Five devices on the mains side of a power supply need a common heat sink, one per unit, 200,000 a year. They give off 23 W, or 30 W on low mains. Air reaches the row at up to 51 °C, at an estimated 6 l/s for the whole case. The sink must stay under 105 °C.

Datum: the board's top, the devices' mounting plane, and the middle of the row. Screws are M3, 15.85 mm above the board, at −24, −5.5, 6, 17.5 and 28 mm along the row. The devices reach 20 mm above the board. The first is 22 mm wide, the next three 10.2 mm and the last 6 mm.

Insulating film lies 27.3 mm above the board and 14.8 mm behind the mounting plane. High-voltage copper runs on the board below. The sink is soldered in by two 1.6 mm pins, at −28 and 33 mm, 2.25 mm behind the plane.

The air runs along the row, so an extrusion with fins in that direction fits: aluminium 6063-T6, sawn to 72 mm. A 4.5 mm web takes the devices' heat and gives the screws their thread.

Seven fins, 1 mm thick and 8 mm long, point away from the devices at 4.1 mm pitch. Two more reach out over the devices, in the space above their 20 mm height. Together with the bare web this gives about 117 cm². At an assumed 60 W/m²K, 30 W raises it by about 43 K, to 94 °C; to be tested.

The sink is 25.6 mm high and is held 1 mm above the board's copper, so 0.7 mm remains to the film. The screw holes lie midway between two fins, and the drill breaks out into the gap. Two blind holes, 5 mm deep, take the solder pins.

The part in OpenSCAD (millimetres):

```openscad
// Boost sink. Its underside is z = 0, which lies 1 mm above the board's top.

$fn = 96;

FIN_T = 1;
FIN_PITCH = 4.1;
FINS = 7;
FINS_OVER = 2;
FIN_L = 8;
SINK_WEB = 4.5;
DEVICE_Z = FIN_T / 2 + 3.5 * FIN_PITCH;
BOOST_SINK_L = 72;
BOOST_HOLES = [-24, -5.5, 6, 17.5, 28];
BOOST_PINS = [-28, 33];
PIN_D = 1.6;
PIN_DEPTH = 5;

hole_d = 3;
pins_x = -SINK_WEB / 2;
eps = 0.01;

// Fins away from the devices, and more over them.
module boost_sink_profile() {
    translate([-SINK_WEB, 0])
        square([SINK_WEB, (FINS - 1) * FIN_PITCH + FIN_T]);

    for (k = [0 : FINS - 1])
        translate([-SINK_WEB - FIN_L, k * FIN_PITCH])
            square([FIN_L + SINK_WEB, FIN_T]);

    for (k = [FINS - FINS_OVER : FINS - 1])
        translate([-SINK_WEB, k * FIN_PITCH])
            square([SINK_WEB + FIN_L, FIN_T]);
}

module device_holes() {
    for (y = BOOST_HOLES)
        translate([-SINK_WEB - eps, y, DEVICE_Z])
            rotate([0, 90, 0])
                cylinder(d = hole_d, h = SINK_WEB + 2 * eps);
}

module pin_holes() {
    for (y = BOOST_PINS)
        translate([pins_x, y, -eps])
            cylinder(d = PIN_D, h = PIN_DEPTH + eps);
}

difference() {
    rotate([90, 0, 0])
        linear_extrude(height = BOOST_SINK_L, center = true)
            boost_sink_profile();
    device_holes();
    pin_holes();
}
```
